- Seals a removable side plate on the base of a robot that is hosed down daily (IP67).
- Plate: 3 mm aluminium, 168 × 160, corner radius 4. Datum: its centre.
- The opening behind it is 130 × 122, corner radius 12.
- Eight M5 screws at x 0 and ±76, y 0 and ±72, with none in the middle.
- Round each screw sits a loose steel ring, Ø10 outside and 1 mm thick, on which the plate stops.
- Air inside is kept up to 10 kPa above the room.
- Dealers open the plate for service, often with the base upright.
- 300 robots a year, one each.

The screws are more than 70 mm apart and the plate is only 3 mm thick. Firm rubber would lift it between them, so I use soft closed-cell foam.

The sheet is 1.5 mm thick. The steel rings stop the plate at 1 mm, so the foam is squeezed by about a third, however hard the screws are tightened.

The outline follows the plate and the inside follows the opening, which leaves a frame 19 mm wide. The screw holes are Ø9.8, slightly under the rings' Ø10. The foam grips the rings, and they don't drop out while the plate is fitted upright. At least 6 mm of unbroken foam remains between each hole and the opening.

Laser cutting needs no die at this volume.

The model, in FreeCAD:

```python
"""Side gasket."""

import FreeCAD as App
import Part
from FreeCAD import Vector

FOAM = 1.5
FOAM_STOP = {3: 6, 4: 7, 5: 10}  # outside diameters of the rings on which the plates stop, by screw size
FRONT_WIDTH = 214
SIDE_WIDTH = 172
PANEL_HEIGHT = 160
PANEL_MARGIN = 8
PANEL_FRAME = 19


def oblong(width, height, radius, thickness):
    block = Part.makeBox(width, height, thickness, Vector(-width / 2, -height / 2, 0))
    corners = [e for e in block.Edges if e.BoundBox.ZLength > thickness / 2]
    return block.makeFillet(radius, corners)


PANELS = {270: FRONT_WIDTH - 4, 0: SIDE_WIDTH - 4, 90: FRONT_WIDTH - 4}


def panel_screws(width):
    return [(a * (width / 2 - PANEL_MARGIN), b * (PANEL_HEIGHT / 2 - PANEL_MARGIN)) for a in (-1, 0, 1) for b in (-1, 0, 1) if a or b]


def panel_opening(width, thickness):
    return oblong(width - 2 * PANEL_FRAME, PANEL_HEIGHT - 2 * PANEL_FRAME, 12, thickness)


def foam_gasket(outline, screws, size, opening):
    """Its holes grip the shim rings on which the plate stops."""
    d = FOAM_STOP[size] - 0.2
    holes = [Part.makeCylinder(d / 2, FOAM, Vector(x, y, 0)) for x, y in screws]
    return outline.cut([opening] + holes)


width = PANELS[0]

result = foam_gasket(oblong(width, PANEL_HEIGHT, 4, FOAM), panel_screws(width), 5, panel_opening(width, FOAM))
Part.show(result)
```
